An electric actuator empties sealant cartridges. Its rod needs an end piece that pushes the plunger supplied in each cartridge.

The rod is Ø10 and ends in an M6 stud, 10 mm long; its shoulder is your datum. The plunger is a thin plastic cup, open toward the rod: Ø36 inside, 17.5 mm deep, with a 3 mm floor that must not be pierced or tilted. Between cartridges the rear 4 mm of your part draw back into a spacer with a Ø38.2 bore.

Push is 900 N, and 1,100 N when the actuator stalls. Travel is 63.5 mm at up to 5 mm/s. Air must escape as the part enters the cup. It should never touch sealant, and nobody will lubricate it. Annual need: 20.

Acetal slides dry and doesn't scratch the plunger or the spacer, so the piston is turned from acetal bar.

Its Ø34 leaves 1 mm all round in the cup. Air passes there, and the piston finds its way in even if the cartridge sits slightly off. The front edge has a 2 mm chamfer as a lead-in, which leaves a flat Ø30 face. At stall this face presses on the plunger's floor with 1,100 / 707 = 1.6 MPa, spread well enough for thin plastic.

The piston is 18 mm long, just over the cup's depth.

An M6 thread 11.5 mm deep takes the whole stud, and the rod's shoulder seats on the rear face. The push enters there, on the ring between Ø6 and Ø10: 1,100 / 50 = 22 MPa, which acetal bears. The hole is blind, so the front face stays closed.

The model, in build123d:

```python
"""Piston. Along the rod's axis, from the piston's rear face. It pushes the cartridge's own plunger, and stays dry; the air passes round it."""

from build123d import *

PISTON = 34
PISTON_LENGTH = 18
PITCH = {3: 0.5, 4: 0.7, 5: 0.8, 6: 1, 8: 1.25, 10: 1.5, 20: 1.5}
TAP_DRILL = {3: 2.5, 4: 3.3, 5: 4.2, 6: 5, 8: 6.8, 10: 8.5, 20: 18.5}
FLIP = Rot(180, 0, 0)


def half_section(*corners):
    """Half the section of a round piece, from corners (diameter, z); a third number chamfers that corner."""
    with BuildSketch(Plane.XZ) as sketch:
        Polygon(*[(c[0] / 2, c[1]) for c in corners], align=None)
        for d, z, size in (c for c in corners if len(c) == 3):
            chamfer(sketch.vertices().sort_by_distance((d / 2, z))[0], size)
    return sketch.sketch


def bore_out(places, *corners):
    """Cuts a hole of that half section at each place, whose z points out of the material."""
    with BuildPart() as hole:
        revolve(half_section((0, corners[0][1]), *corners), Axis.Z)
    with Locations(*places):
        add(hole.part, mode=Mode.SUBTRACT)


def tap(places, size, depth, above=0.0):
    """A blind thread, drilled three pitches deeper."""
    core, drilled = TAP_DRILL[size], depth + 3 * PITCH[size]
    bore_out(places, (size, above), (size, -depth), (core, -depth), (core, -drilled), (0, -drilled - 0.3 * core))


ROD_STUD = 10

with BuildPart() as part:
    revolve(half_section((0, 0), (PISTON, 0, 1), (PISTON, PISTON_LENGTH, 2), (0, PISTON_LENGTH)), Axis.Z)
    tap([Location() * FLIP], 6, ROD_STUD + 1.5)

result = part.part
```
